A gripper's piston pushes each of its six jaws outward through one of these.

- Datum: the gripper's axis, and the height of the hub pin with the jaws closed.
- Hub pin: 2 mm dowel at radius 9.3, rising from z = 0 to 11.04.
- Jaw pin: 2 mm dowel at z = 19.06, moving from radius 25.48 to 32.98.
- Both pins are fixed in forks 2.7 mm wide, whose floors lie 1.95 mm from the pin's centre.
- A fixed rim stands below: its edge is at radius 13.1, z = 2.26, chamfered down to radius 12, z = 0.96.
- Further out, more edges lie below the link: the raised ejector's at radius 16, z = 5.76; the body's at radius 24.4, z = 13.56, chamfered down to radius 23.4, z = 12.56; and the guide cap's, where a slot 3.2 mm wide ends in a half-round, at radius 27.1, z = 14.96 and again at radius 30.5, z = 16.66.
- Load at 7 bar: 330 N of compression in normal work. If one jaw jams open, 1.98 kN of compression or 1.74 kN of tension.
- All six in a gripper must match, or the jaws open unevenly.
- 1,800 a year.

The pin positions give 25 mm between centres. The shape is flat, so it is laser-cut from 2.5 mm sheet, which leaves 0.1 mm on each side in the forks. Wear steel of 450 HB comes hard, so no heat treatment can distort it afterwards.

- The eyes have a radius of 1.8 mm, inside the 1.95 mm to the fork's floor. Both are drilled and reamed to 2.03 mm in one jig, which makes the lengths match.
- Between the eyes the width drops to 2.2 mm. In the closed position its corners pass the rim by 0.29 mm and the raised ejector by 0.25 mm. The tightest place is the outer slot end in the guide cap, which they pass by 0.16 mm just before the jaws are fully open. A bar as wide as the eyes would hit all three.
- With a jaw jammed, the waist sees 1,980 / (2.2 × 2.5) = 360 MPa. In tension the walls beside the eye see about 450 MPa. Both are well within this steel's strength.

The part in build123d (millimetres):

```python
"""Link. The origin is the centre of one eye, on a flat face: x runs to the other eye, z through the thickness, not along the gripper's axis."""

import math
from build123d import *

MOUTH = 0.4                     # a chamfer is this much wider than its hole, unless told; the eyes take PIN_MOUTH
DRILL_POINT = 140
PIN_D = 2
PIN_PLAY = 0.03
PIN_MOUTH = 0.3
LINK_L, LINK_T, LINK_EYE_R, LINK_W, LINK_BLEND = 25, 2.5, 1.8, 2.2, 2


def section(points):
    """Half the section of a turned shape, from (radius, height) corners."""
    with BuildSketch(Plane.XZ) as half:
        with BuildLine():
            Polyline(*points, close=True)
        make_face()
    return half.sketch


def point_length(d):
    return d / 2 / math.tan(math.radians(DRILL_POINT / 2))


def hole(*steps, mouth=MOUTH, point=True):
    """The room that a hole takes, from z = 0 down: steps of (diameter, depth)."""
    points, top = [(0, 0), ((steps[0][0] + mouth) / 2, 0)] if mouth else [(0, 0)], mouth / 2
    for d, depth in steps:
        points += [(d / 2, -top), (d / 2, -depth)]
        top = depth
    with BuildPart() as room:
        revolve(section(points + [(0, -top - point * point_length(steps[-1][0]))]), Axis.Z)
    return room.part


def link_outline():
    """Two eyes and a waist that clears the edges below it."""
    with BuildSketch() as outline:
        with Locations((0, 0), (LINK_L, 0)):
            Circle(LINK_EYE_R)
        Rectangle(LINK_L, LINK_W, align=(Align.MIN, Align.CENTER))
        fillet([v for v in outline.vertices() if abs(abs(v.Y) - LINK_W / 2) < 1e-6], LINK_BLEND)
    return outline.sketch


eye = PIN_D + PIN_PLAY
with BuildPart() as link:
    extrude(link_outline(), LINK_T)
    with Locations((0, 0), (LINK_L, 0)), Locations(Pos(0, 0, LINK_T), Rot(180, 0, 0)):
        add(hole((eye, LINK_T / 2), mouth=PIN_MOUTH, point=False), mode=Mode.SUBTRACT)

result = link.part
```
